- Compound gear in a toy-size gearbox. It turns freely on a 2 mm steel spindle and takes drive from one neighbour to the next.
- Datum: gearbox middle plane, z toward the wheel.
- Both mating gears are acetal, on a parallel axis 11.25 mm away, module 0.5, 20°. Driver: 9 teeth, shift +0.4, z = -2.8 to 1.4. Driven: 27 teeth, no shift, z = 3.1 to 4.5, with a 3.8 mm hub reaching down to z = 1.5.
- Crown teeth below end at z = -1.75.
- Thrust faces: a 3.8 mm nylon neck at z = -1.3, and the back of a nylon gear at z = 5.
- Stalled torque 0.031 N m; 600 rpm free; greased.
- Humid air and warmth may take 0.2 mm of end play, moulding scatter 0.12 mm.
- 4,000 a year.

The 11.25 mm centres and module 0.5 call for 45 teeth in each pair. That gives a 36-tooth wheel with shift -0.4 and an 18-tooth pinion. Both mates are acetal, so I mould this gear in PA6.

The wheel is 1.8 mm wide, from z = -1.2 to 0.6. That keeps it within the driver's teeth and 0.9 mm below the driven gear's hub, which its tips almost reach. The pinion runs up to z = 4.5 and covers the driven wheel's full 1.4 mm. At a stall its teeth carry 0.031 / 0.0045 = 6.9 N.

A 3.8 mm hub ends at z = 4.7, so only the hub can touch the gear above. Overall length is 5.9 mm in a 6.3 mm gap. The 0.4 mm of play outlasts swelling and scatter together.

The bore is 2.15 mm. The gate sits in a dimple 0.7 mm deep in the wheel's back, outside the neck's thrust face.

The part in CadQuery (millimetres):

```python
"""Second gear. Runs free on the output spindle; only its hub bears on the output gear."""

from math import acos, cos, degrees, pi, radians, sin, tan
import cadquery as cq

MODULE, PRESSURE_ANGLE, BACKLASH = 0.5, 20, 0.1
ADDENDUM, DEDENDUM, ROOT_ROUND = 1.1, 1.2, 0.2  # modules: long teeth stay in mesh over the play of their bores
SECOND_WHEEL = (36, -0.4)
SECOND_PINION = (18, 0)
RUNNING_BORE = 2.15
GEAR_HUB_D = 3.8
SECOND_Z, SECOND_W, SECOND_TOP_Z = -1.2, 1.8, 4.5
OUTPUT_Z = 5
END_PLAY = 0.1
SECOND_PLAY = 0.4  # the second gear's whole end play: it and its two neighbours are nylon, and swell on the steel spindle
GATE_SEAT_D, GATE_DIMPLE_H = 1.8, 0.7
WEB_GATE = (0, 4.2)


def polar(radius, angle):
    return radius * cos(radians(angle)), radius * sin(radians(angle))


def half_tooth(teeth, shift, radius):
    """Half the angle that an involute tooth takes up at a radius, in degrees, without backlash."""
    alpha = radians(PRESSURE_ANGLE)
    base = MODULE * teeth / 2 * cos(alpha)
    there = acos(base / max(radius, base))
    return degrees((pi / 2 + 2 * shift * tan(alpha)) / teeth + tan(alpha) - alpha - tan(there) + there)


def spur(teeth, shift, z, width, phase=0):
    """Involute gear with a tooth at the phase angle; shifted pinions have their tips shortened."""
    pitch = MODULE * teeth / 2
    root, tip = pitch + MODULE * (shift - DEDENDUM), pitch + MODULE * (ADDENDUM + min(shift, shift / 2))
    start = max(root, pitch * cos(radians(PRESSURE_ANGLE)))
    middle = (2 * start + tip) / 3
    foot, flank, crest = [half_tooth(teeth, shift, r) - degrees(BACKLASH / 4 / pitch) for r in (start, middle, tip)]
    gear = cq.Workplane("XY", origin=(0, 0, z)).moveTo(*polar(root, phase - foot))
    for k in range(teeth):
        at = phase + 360 * k / teeth
        if start > root:
            gear = gear.lineTo(*polar(start, at - foot))
        gear = (
            gear.threePointArc(polar(middle, at - flank), polar(tip, at - crest))
            .lineTo(*polar(tip, at + crest))
            .threePointArc(polar(middle, at + flank), polar(start, at + foot))
        )
        if start > root:
            gear = gear.lineTo(*polar(root, at + foot))
        gear = gear.threePointArc(
            polar(root - MODULE * ROOT_ROUND, at + 180 / teeth), polar(root, at + 360 / teeth - foot)
        )
    return gear.close().extrude(width)


def on_axle(gear, z, width):
    """A gear on the axle line, with a gap toward -x, where the mating gears' axis lies."""
    return spur(*gear, z, width, 180 + 180 / gear[0])


def compound_gear(wheel, pinion, wheel_z, width, top_z):
    return on_axle(wheel, wheel_z, width).union(on_axle(pinion, wheel_z + width, top_z - wheel_z - width))


hub = (
    cq.Workplane("XY", origin=(0, 0, SECOND_TOP_Z))
    .circle(GEAR_HUB_D / 2)
    .extrude(OUTPUT_Z - (SECOND_PLAY - END_PLAY) - SECOND_TOP_Z)
)
gate_dimple = cq.Workplane("XY", origin=(*WEB_GATE, SECOND_Z)).circle(GATE_SEAT_D / 2).extrude(GATE_DIMPLE_H)

result = (
    compound_gear(SECOND_WHEEL, SECOND_PINION, SECOND_Z, SECOND_W, SECOND_TOP_Z)
    .union(hub)
    .cut(gate_dimple)
    .faces(">Z")
    .workplane(origin=(0, 0, 0))
    .hole(RUNNING_BORE)
)
```
